This plate closes the top of a 96-tip pipetting head and ties its drives together. All positions are from its centre, x then y. Above it stand a plunger motor (22 mm pilot, M3 at ±15.5, ±15.5) and the lifting column (M5 at ±20, -35 and ±31, 0). Below hang four posts (M4 at ±52, ±48) and two clamp actuators (M4 at ±14, ±73), whose leads leave upward at 0, ±73.

The motor pushes and pulls with up to 2 kN against the posts. The clamp actuators pull the plate down with up to 950 N each. At the end of the stroke four flanges, 15 mm across and round the posts, land on the underside, and the plunger's plate stops 1 mm below it. Sheet covers 1.5 mm thick, 132 x 175 mm outside, close round the edge and are screwed to it, with M3 at x = ±20 and ±52 in both short edges, 4.5 mm below the top. A 3 mm grip is screwed on through the cover at the +x edge, with M3 at y = ±18 and the same height. The need is 300 a year.

Everything in the head hangs from this plate, so stiffness and flat faces matter. It is milled from 6061 aluminium, 8 mm thick and 129 x 172 mm, which fills the covers.

Between the post rows the 2 kN give a bending moment of 1,000·(52 - 15.5) = 36.5 N m. Over about 130 mm of sound width between the screw holes that is 36,500/(130·8²/6) = 26 MPa. When the motor pulls its plunger up, the clamps' pull at x = ±14 adds 950·(52 - 14) = 36.1 N m, which makes 72.6 N m and 72,600/(130·8²/6) = 52 MPa. Along y the clamps' pull adds to the motor's downward push: 1,000·(48 - 15.5) + 950·(73 - 48) = 56,250 N mm. Over the 85 mm left beside the bore and the column's screw heads that is 56,250/(85·8²/6) = 62 MPa, about a quarter of the 240 MPa at which 6061-T6 yields.

The column's and motor's screws enter from below, the posts' and actuators' from above. All are countersunk, so no head stands out of the underside, where the plunger's plate comes within 1 mm. The middle has a 22 mm bore for the motor's pilot, and two 4.5 mm holes pass the actuators' leads. M3 threads in the edges take the covers and the grip, as 8 mm leaves enough metal round them.

The part in CadQuery (millimetres):

```python
"""Head top."""

import math
import cadquery as cq

SIDES = (-1, 1)
PITCH = {2: 0.4, 2.5: 0.45, 3: 0.5, 4: 0.7, 5: 0.8, 6: 1, 8: 1.25, 10: 1.5, 12: 1.75}
CORE = {2: 1.6, 2.5: 2.05, 3: 2.5, 4: 3.3, 5: 4.2, 6: 5, 8: 6.8, 10: 8.5, 12: 10.2}
CLEAR = {2: 2.4, 2.5: 2.9, 3: 3.4, 4: 4.5, 5: 5.5, 6: 6.6, 8: 9}


def pair(half, middle=0):
    return [middle - half, middle + half]


HEAD, HEAD_SHEET, TOP_PLATE, HEAD_GRIP = (132, 175, 119), 1.5, 8, 3
COLUMN_PORTS = [(-20, -35), (20, -35), (-31, 0), (31, 0)]
HEAD_POSTS = [(x, y) for x in pair(52) for y in pair(48)]
CLAMP_Y = 73
PLUNGER_MOTOR_SCREWS = [(x, y) for x in pair(15.5) for y in pair(15.5)]
ACTUATOR_SCREWS = [(x, y) for x in pair(14) for y in pair(CLAMP_Y)]
HEAD_COVER_SCREWS = [(x, 0) for x in (-52, -20, 20, 52)]
GRIP_SCREWS = [(y, 0) for y in pair(18)]

LENGTH, WIDTH = HEAD[0] - 2 * HEAD_SHEET, HEAD[1] - 2 * HEAD_SHEET
SIDE_SCREW_Z = -TOP_PLATE / 2 - 0.5


def clearance(body, face, m, points):
    """Clearance holes, countersunk for the heads."""
    return body.copyWorkplane(face).pushPoints(points).cskHole(CLEAR[m], 2 * 1.12 * m, 90)


def thread(body, face, m, points, length, grip):
    """Blind tapped holes: the drill goes three pitches deeper than the thread."""
    depth = math.ceil(2 * (length - grip + 1.5 * PITCH[m])) / 2
    body = body.copyWorkplane(face).pushPoints(points).hole(m, depth)
    return body.copyWorkplane(face).pushPoints(points).hole(CORE[m], depth + 3 * PITCH[m])


top = cq.Workplane("XY")
# Seen from below: x runs the other way, y stays
bottom = cq.Workplane(cq.Plane(origin=(0, 0, -TOP_PLATE), xDir=(-1, 0, 0), normal=(0, 0, -1)))

plate = (
    cq.Workplane("XY", origin=(0, 0, -TOP_PLATE))
    .box(LENGTH, WIDTH, TOP_PLATE, centered=(True, True, False))
    .edges("|Z")
    .fillet(3)
)
plate = plate.copyWorkplane(top).hole(22)
plate = plate.copyWorkplane(top).pushPoints([(0, y) for y in pair(CLAMP_Y)]).hole(4.5)  # the clamp actuators' leads

plate = clearance(plate, bottom, 5, COLUMN_PORTS)
plate = clearance(plate, bottom, 3, PLUNGER_MOTOR_SCREWS)
plate = clearance(plate, top, 4, HEAD_POSTS)
plate = clearance(plate, top, 4, ACTUATOR_SCREWS)

for s in SIDES:
    side = cq.Workplane(cq.Plane(origin=(0, s * WIDTH / 2, SIDE_SCREW_Z), xDir=(1, 0, 0), normal=(0, s, 0)))
    plate = thread(plate, side, 3, HEAD_COVER_SCREWS, 8, HEAD_SHEET)

grip_side = cq.Workplane("YZ", origin=(LENGTH / 2, 0, SIDE_SCREW_Z))
plate = thread(plate, grip_side, 3, GRIP_SCREWS, 10, HEAD_GRIP + HEAD_SHEET)

result = plate
```
